This piece joins a robot's shoulder gear to its upper-arm tube and leads the cables round the corner. Datum: where the shoulder axis (y) crosses the tube axis (z).

The gear's output face is at y = 48: rim Ø97, standing 4 mm proud, with twelve M6 threads 9 deep and two 6 mm dowel holes on a 72 circle, and a 30 mm cable bore. The tube's face is at z = 107: flange Ø117, spigot Ø92 × 3, twelve M5 holes and a 4 mm dowel on 107. A cable plate, Ø76 × 5, sits inside the spigot on two M4, 63 apart. A Ø118 cover with three M3 on 109 closes the side away from the gear.

The peak moment is 530 N m, either way. At y = 0, a fixed motor housing below and behind comes as near as 103 mm to the shoulder axis. The arm swings from 55° behind upright to 162° ahead of it. A fixed pointer behind (−x) ends 59 mm from the shoulder axis, between y = 52.5 and 54; with the arm upright it must meet a zero mark on this piece. Expect coolant mist. We need 200 a year.

The part turns 530 N m through a right angle and must stay hollow for cables, so I make it a ball with a neck, sand cast in A356 over a core. The ball's radius of 76.5 mm leaves over 20 mm to the motor housing. The neck's flange reaches 122 mm out, but at either end of the swing it is still over 40 mm from the housing. Walls are 7 mm.

The web on the gear is 13 mm thick. M6 × 20 screws pass through it and enter the output by 7 mm. At about 11.9 kN each they hold 12 × 11.9 kN × 0.15 × 36 mm = 770 N m by friction. Their heads reach to Ø82, so the opening under the cover is Ø96 and a straight driver gets to all twelve.

A Ø97 recess, 3 deep, centres the part on the output's rim, and a Ø36 hole passes the cables. A slot 1.5 mm wide in the rim round the recess, at −x, is the zero mark. The neck ends in a Ø92 socket, 5 deep, for the tube. Two lugs inside it take the cable plate. Only these seats, the face under the M6 heads and the cover's flat are milled, from three sides.

CAD program (CadQuery, mm):

```python
"""Arm root."""

import math
import cadquery as cq

ARM_Y = -130  # upper tube, beside the centre plane
STOCK = 2.5  # on cast faces that are machined
GASKET = 0.8
J2_SEAT = -57
ROOT_R, ROOT_TOP, ROOT_FACE, ROOT_WALL, ROOT_WEB, ROOT_MOUTH, ROOT_HOLE = 76.5, 107, -34, 7, 13, 96, 36
ROOT_NECK = [(68, 42), (62, 66), (58.8, 90)]  # radius, z
ROOT_SWEEP, ROOT_BLEND = (50, -66, 92), 8  # the flat under the cover ends at this z, and sweeps out to this y and z
ROOT_COVER_R = 59
FLANGE_R, FLANGE_T, SPIGOT, BORE, FLANGE_PCD, FLANGE_SCREWS = 58.5, 12, 92, 80, 107, 12  # of the upper tube
SOCKET_L = 5
TICK = (1.5, 1.2)  # zero marks, width and depth; this part's is read against the fixed pointer
TICK_R = (52, 63)
REDUCER_OUT, OUT_D, OUT_PCD = 25, 97, 72
SLEEVE_BORE = 30
HARNESS_T = 5
HARNESS_PITCH = 63
HARNESS_LUG = (13, 15)
ROOT_BACK = J2_SEAT - REDUCER_OUT - ARM_Y  # the face that bolts to the output
PITCH = {3: 0.5, 4: 0.7, 5: 0.8}
OUTPUT_CLEARANCE = 6.6
POINT = math.tan(math.radians(20))  # of a 140 degree drill
TWELVE = 15
PIN_FIT = 0.02  # tight in one piece, free in the other


def polar(r, degrees):
    return r * math.cos(math.radians(degrees)), r * math.sin(math.radians(degrees))


def ring(pcd, count, start=0):
    return [polar(pcd / 2, start + k * 360 / count) for k in range(count)]


def across_y(y):
    """A workplane square to y, in which a sketch's x and y are the product's x and z; it looks toward -y."""
    return cq.Workplane("XZ", origin=(0, y, 0))


def across_z(z):
    return cq.Workplane("XY", origin=(0, 0, z))


def turned(profile, plane="XZ"):
    """A solid of revolution about the workplane's y from (radius, place along the axis) points."""
    return cq.Workplane(plane).polyline(profile).close().revolve(360, (0, 0, 0), (0, 1, 0))


def drilled(workplane, points, profile):
    """Holes of this profile below the workplane."""
    hole = turned([(0, profile[0][1]), *profile, (0, profile[-1][1])]).val()
    return workplane.pushPoints(points).eachpoint(lambda loc: hole.moved(loc), True)


def tapped(workplane, points, m, length, grip):
    """The tapped holes of a set of screws."""
    p = PITCH[m]
    tap = math.ceil(2 * (length - grip + 1.6 * p)) / 2
    drill = tap + math.ceil(4 * p) / 2
    r, core = m / 2, (m - p) / 2
    return drilled(workplane, points, [(r, 0.5), (r, -tap), (core, -tap), (core, -drill), (0.01, -drill - core * POINT)])


def reamed(workplane, points, d, depth):
    """Reamed holes, with their drill's run-out."""
    r = d / 2
    return drilled(workplane, points, [(r, 0.5), (r, -depth), (r - 0.1, -depth), (r - 0.1, -depth - 1), (0.01, -depth - 1 - (r - 0.1) * POINT)])


def root_skin(wall=0):
    ball = [polar(ROOT_R - wall, a) for a in range(-75, 16, 15)]
    top, (start, out, end) = ROOT_TOP + 3, ROOT_SWEEP
    curve = [(0, wall - ROOT_R), *ball, *((r - wall, z) for r, z in ROOT_NECK), (FLANGE_R - wall, top)]
    skin = cq.Workplane("XZ").spline(curve).lineTo(0, top).close().revolve(360, (0, 0, 0), (0, 1, 0))

    # the flat round the cover sweeps out to the flange
    flat = ROOT_FACE + (wall + 4 if wall else -1.5)
    side = cq.Workplane("YZ", origin=(-90, 0, 0))
    skin = skin.cut(
        side.moveTo(out + wall, end + wall)
        .lineTo(-90, end + wall)
        .lineTo(-90, -90)
        .lineTo(flat, -90)
        .lineTo(flat, start)
        .tangentArcPoint((out + wall, end + wall), relative=False)
        .close()
        .extrude(180)
    )

    # the flat toward the reducer runs out likewise
    back = ROOT_BACK - ROOT_WEB - 1.5 if wall else ROOT_BACK + 3 + STOCK
    side = cq.Workplane("YZ", origin=(-90, 0, 0))
    skin = skin.cut(side.polyline([(back, -90), (90, -90), (90, ROOT_R + 70), (back, ROOT_R + 2)]).close().extrude(180))
    if not wall:
        skin = (
            skin.edges()
            .filter(lambda e: e.geomType() != "LINE" and abs(e.Center().y) > 30 and e.Center().z < ROOT_TOP - 7)
            .fillet(ROOT_BLEND)
        )
    return skin


def harness_lug():
    """A lug that reaches in from the flange's bore to a harness plate's screw, with stock on top."""
    width, depth = HARNESS_LUG
    x, r = HARNESS_PITCH / 2, width / 2
    u, s = 1.3 * x, r + 1.5
    nx, ny = polar(1, math.degrees(math.acos((r - s) / (u - x))))
    return (
        across_z(ROOT_TOP - SOCKET_L - depth)
        .moveTo(x + r * nx, -r * ny)
        .lineTo(u + s * nx, -s * ny)
        .threePointArc((u + s, 0), (u + s * nx, s * ny))
        .lineTo(x + r * nx, r * ny)
        .threePointArc((x - r, 0), (x + r * nx, -r * ny))
        .close()
        .extrude(depth + STOCK)
    )


def root_room():
    lug = harness_lug()
    return (
        root_skin(ROOT_WALL)
        .cut(across_z(ROOT_TOP - 18).rect(400, 400).extrude(100))
        .union(turned([(0, 66), (28, 66), (BORE / 2, 84), (BORE / 2, ROOT_TOP + 8), (0, ROOT_TOP + 8)]))
        .union(across_y(ROOT_FACE + 14).circle(ROOT_MOUTH / 2).extrude(22))
        .union(across_y(ROOT_BACK + 12).circle(SLEEVE_BORE / 2).extrude(32))
        .cut(lug)
        .cut(lug.rotate((0, 0, 0), (0, 0, 1), 180))
    )


root = root_skin().cut(root_room())

# machined faces
root = (
    root.cut(across_z(ROOT_TOP).rect(400, 400).extrude(100))
    .cut(across_y(ROOT_BACK + 13).circle(ROOT_R).extrude(10))
    .cut(across_y(ROOT_FACE).circle(ROOT_COVER_R + 1.5).extrude(12))
    .cut(across_y(ROOT_BACK - ROOT_WEB).circle(43).extrude(5))
)

# stepped bores, each with a lead-in
r, top = SPIGOT / 2, ROOT_TOP
root = root.cut(turned([(0, top + 6), (r + 0.5, top + 6), (r + 0.5, top), (r, top - 0.5), (r, top - SOCKET_L), (0, top - SOCKET_L)]))
r, hole_r, back = OUT_D / 2, ROOT_HOLE / 2, ROOT_BACK + 3
root = root.cut(
    turned(
        [
            (0, back + 6),
            (r + 0.5, back + 6),
            (r + 0.5, back),
            (r, back - 0.5),
            (r, back - 3),
            (hole_r + 0.5, back - 3),
            (hole_r, back - 3.5),
            (hole_r, back - ROOT_WEB - 4),
            (0, back - ROOT_WEB - 4),
        ],
        "XY",
    )
)

# screws and dowel of the upper tube, the cover and the harness plate
root = (
    root.cut(tapped(across_z(ROOT_TOP), ring(FLANGE_PCD, FLANGE_SCREWS, 15), 5, 25, FLANGE_T))
    .cut(tapped(across_y(ROOT_FACE), ring(109, 3, 90), 3, 10, 3.5 + GASKET))
    .cut(tapped(across_z(ROOT_TOP - SOCKET_L), ring(HARNESS_PITCH, 2), 4, 12, HARNESS_T))
    .cut(reamed(across_z(ROOT_TOP), [(0, -FLANGE_PCD / 2)], 4 - PIN_FIT, 6))
)

# screws and pins of the reducer's output
output = across_y(ROOT_BACK + 0.5)
root = root.cut(output.pushPoints(ring(OUT_PCD, 12, TWELVE)).circle(OUTPUT_CLEARANCE / 2).extrude(ROOT_WEB + 1))
output = across_y(ROOT_BACK + 0.5)
root = root.cut(output.pushPoints([polar(OUT_PCD / 2, a) for a in (0, 150)]).circle((6 - PIN_FIT) / 2).extrude(ROOT_WEB + 1))

# zero mark
width, depth = TICK
root = root.cut(
    across_y(ROOT_BACK + 4)
    .center(-sum(TICK_R) / 2, 0)
    .slot2D(TICK_R[1] - TICK_R[0] + width, width)
    .extrude(depth + 1)
)

result = root
```
